The cable box on a robot's turret needs a lid, 300 a year. It lies on a rubber gasket and holds the lines that leave upward. All positions are x, y in mm from the robot's turning axis.

Box rim (x, y, corner radius): (−72,98,10), (40,98,12), (133,6,12), (162,6,5), (162,−38,10), (256,−38,10), (256,60,12), (176,160,12), (−72,160,10).

M5 threads in the rim: (−65,153), (−65,105), (55,153), (172,153), (249,57), (249,−31), (169,−31), (93,55).

Through it pass an M32 conduit gland at (−36,129), held by a lock nut, and two snap-in grommets made for a 3 mm panel: hole 34 at (138,48), hole 18 at (0,132). The conduit tugs at its gland whenever the arm moves. Spatter falls on top, and fitters handle the edges.

Spatter would melt or mark a plastic lid, and the grommets want a 3 mm panel, so this is a flat plate of DC01 steel, 3.04 mm thick. The same thickness resists the conduit's tugging and keeps the gasket pressed between screws. The longest gap, from (93,55) to (−65,105), is 166 mm, and there the plate's stiffness matters most.

The outline follows the rim exactly, so no lip sticks out to catch a lead. Eight 5.5 mm holes take the M5 screws with play for the casting's scatter. The gland's hole is 32.5, half a millimetre over its thread, and the grommet holes are 34 and 18 as their makers ask.

Everything is one laser cut with no bends. The laser leaves square edges that would cut the fitters' hands, so a 0.5 mm chamfer runs round the whole outline, above and below, and is made before the plate is powder coated. The holes are only deburred: chamfered on both faces, they would leave the grommets 2.04 mm of straight wall, and these want a 3 mm panel.

The model, in FreeCAD:

```python
"""Junction lid."""

import FreeCAD as App
import Part
from FreeCAD import Vector

CLEARANCE = {3: 3.4, 4: 4.5, 5: 5.5, 6: 6.6, 8: 9, 10: 11, 12: 13.5, 14: 15.5}  # ISO 273


def outline(points):
    """The face inside an anticlockwise polygon (u, v, corner radius)."""
    runs, edges = [], []
    for before, (u, v, r), after in zip(points[-1:] + points, points, points[1:] + points[:1]):
        corner = Vector(u, v, 0)
        a = (Vector(before[0], before[1], 0) - corner).normalize()
        b = (Vector(after[0], after[1], 0) - corner).normalize()
        reach = r / a.cross(b).Length
        centre = corner + (a + b) * reach
        setback = reach * (1 + a.dot(b))
        middle = centre + (corner - centre).normalize() * r
        runs.append((corner + a * setback, middle, corner + b * setback))
    for (start, middle, end), following in zip(runs, runs[1:] + runs[:1]):
        edges += [Part.Arc(start, middle, end).toShape(), Part.LineSegment(end, following[0]).toShape()]
    return Part.Face(Part.Wire(edges))


SHEET = 3.04
LID_CHAMFER = 0.5  # round the outline on both faces, for the fitters' hands; the holes are only deburred
JUNCTION = [(-72, 98, 10), (40, 98, 12), (133, 6, 12), (162, 6, 5), (162, -38, 10), (256, -38, 10), (256, 60, 12), (176, 160, 12), (-72, 160, 10)]
LID_SPOTS = [(-65, 153), (-65, 105), (55, 153), (172, 153), (249, 57), (249, -31), (169, -31), (93, 55)]
LID_HOSE = (-36, 129)
LID_LEADS = (138, 48)
LID_SUPPLY = (0, 132)  # gas hose and feeder lead
GLAND_THREAD = 32
HOSE_HOLE, TURRET_LEAD_HOLE = GLAND_THREAD + 0.5, 34
SUPPLY_HOLE = 18
LID_HOLES = [(CLEARANCE[5], LID_SPOTS), (HOSE_HOLE, [LID_HOSE]), (TURRET_LEAD_HOLE, [LID_LEADS]), (SUPPLY_HOLE, [LID_SUPPLY])]
thickness = SHEET
holes = LID_HOLES

flat = outline(JUNCTION).extrude(Vector(0, 0, thickness))
levels = [e for e in flat.Edges if abs(e.CenterOfMass.z - thickness / 2) > thickness / 4]
flat = flat.makeChamfer(LID_CHAMFER, levels)
for d, spots in holes:
    for u, v in spots:
        flat = flat.cut(Part.makeCylinder(d / 2, thickness + 2, Vector(u, v, -1)))

result = flat
Part.show(result)
```
